A robot's lifting plate is steered by three posts that hang from it and slide in fixed guides. Design the post.

- Guide: two bronze bushes of 30 mm bore, 103 mm over their outer faces; flanges 46 across.
- Travel: 66 mm. At the bottom the post itself must land on the upper bush's flange. Another part, screwed to its lower end with one M8, stops it at the top.
- Carrier plate: 15 mm thick, with a seat cut 0.5 into its underside and a 20 mm hole. At the lower stop that seat is 67.5 mm above the upper bush.
- Held from above by one M8 screw and a 30 mm washer on the plate.
- Loads: 1.3 kN sideways at the plate; 7.5 kN on the lower stop if the drive runs on.
- Grease-free running; 600 a year.

The running length is the guide plus the travel: 103 + 66 = 169 mm. Above it I leave a thicker head, 42 mm across and 67.5 long, whose shoulder is the lower stop. It meets the bronze flange on about 560 mm², so 7.5 kN presses it with 13 MPa.

Bending is worst at the top of the travel, where the plate stands 133.5 mm above the bush: 1.3 kN x 133.5 = 174 N m, or 65 MPa in a 30 mm rod.

A 20 mm spigot centres the post in the plate. It ends 1 mm below the plate's top, so the washer clamps the plate and not the spigot.

I turn it from C45, harden the rod by induction, grind it and chrome it hard, because bronze without grease needs a hard, smooth face. The grinding wheel runs out in an R1 groove under the shoulder, which also keeps that corner from being sharp. Each end has an M8 thread 20 deep.

The model, in CadQuery:

```python
"""Guide post. The shoulder at z = 0 is the lift's lower stop."""

import math

import cadquery as cq

HEAVY = 15
SPOT = 0.5
DECK_TOP = 275
STROKE = 60
OVERRUN = 3
GUIDE_D = 30
GUIDE_BORE = 38
GUIDE_HEAD_D = 42
GUIDE_SPIGOT_D = 20
GUIDE_BUSH = dict(inside=GUIDE_D, outside=GUIDE_BORE, length=30, flange_d=46, flange_t=4)  # ISO 2795
GUIDE_BELOW = 7
GUIDE_ABOVE = 88
RELIEF_R, RELIEF_D = 1, 29  # where the grinding wheel runs out
CARRIER_Z = 434
SLIP = 0.05
LEAD_IN = 0.5
CHAMFER = 1
THREAD_L = {"skirt post": 15, "ball nut": 14, "carrier": 18, "guide post": 20, "tension": 18, "guard": 10, "shield": 10}  # blind threads
PITCH = {3: 0.5, 4: 0.7, 5: 0.8, 6: 1, 8: 1.25, 10: 1.5}
GUIDE_SHOULDER_Z = DECK_TOP + GUIDE_ABOVE + GUIDE_BUSH["flange_t"]
TRAVEL = STROKE + 2 * OVERRUN
GUIDE_L = GUIDE_ABOVE + GUIDE_BELOW + 2 * GUIDE_BUSH["flange_t"] + TRAVEL
GUIDE_HEAD_L = CARRIER_Z + SPOT - GUIDE_SHOULDER_Z


def tapped(body, face, size, depth):
    """Blind thread in the middle of a face, drilled four pitches deeper."""
    return body.faces(face).workplane(origin=(0, 0, 0)).cboreHole(
        size - PITCH[size], size, depth, depth + 4 * PITCH[size]
    )


GUIDE_TOP = GUIDE_HEAD_L + HEAVY - SPOT - 1

guide_r = (GUIDE_D - SLIP) / 2
head_r = GUIDE_HEAD_D / 2
spigot_r = (GUIDE_SPIGOT_D - SLIP) / 2
relief_x = RELIEF_D / 2 + RELIEF_R  # centre of the relief groove's arc
relief_z = -RELIEF_R - math.sqrt(RELIEF_R**2 - (relief_x - guide_r) ** 2)

post = (
    cq.Workplane("XZ")
    .moveTo(0, -GUIDE_L)
    .lineTo(guide_r - CHAMFER, -GUIDE_L)
    .lineTo(guide_r, -GUIDE_L + CHAMFER)
    .lineTo(guide_r, relief_z)
    .threePointArc((RELIEF_D / 2, -RELIEF_R), (relief_x, 0))
    .lineTo(head_r - LEAD_IN, 0)
    .lineTo(head_r, LEAD_IN)
    .lineTo(head_r, GUIDE_HEAD_L - LEAD_IN)
    .lineTo(head_r - LEAD_IN, GUIDE_HEAD_L)
    .lineTo(spigot_r, GUIDE_HEAD_L)
    .lineTo(spigot_r, GUIDE_TOP - CHAMFER)
    .lineTo(spigot_r - CHAMFER, GUIDE_TOP)
    .lineTo(0, GUIDE_TOP)
    .close()
    .revolve(360, (0, 0), (0, 1))
)
post = tapped(post, "<Z", 8, THREAD_L["guide post"])
post = tapped(post, ">Z", 8, THREAD_L["guide post"])

result = post
```
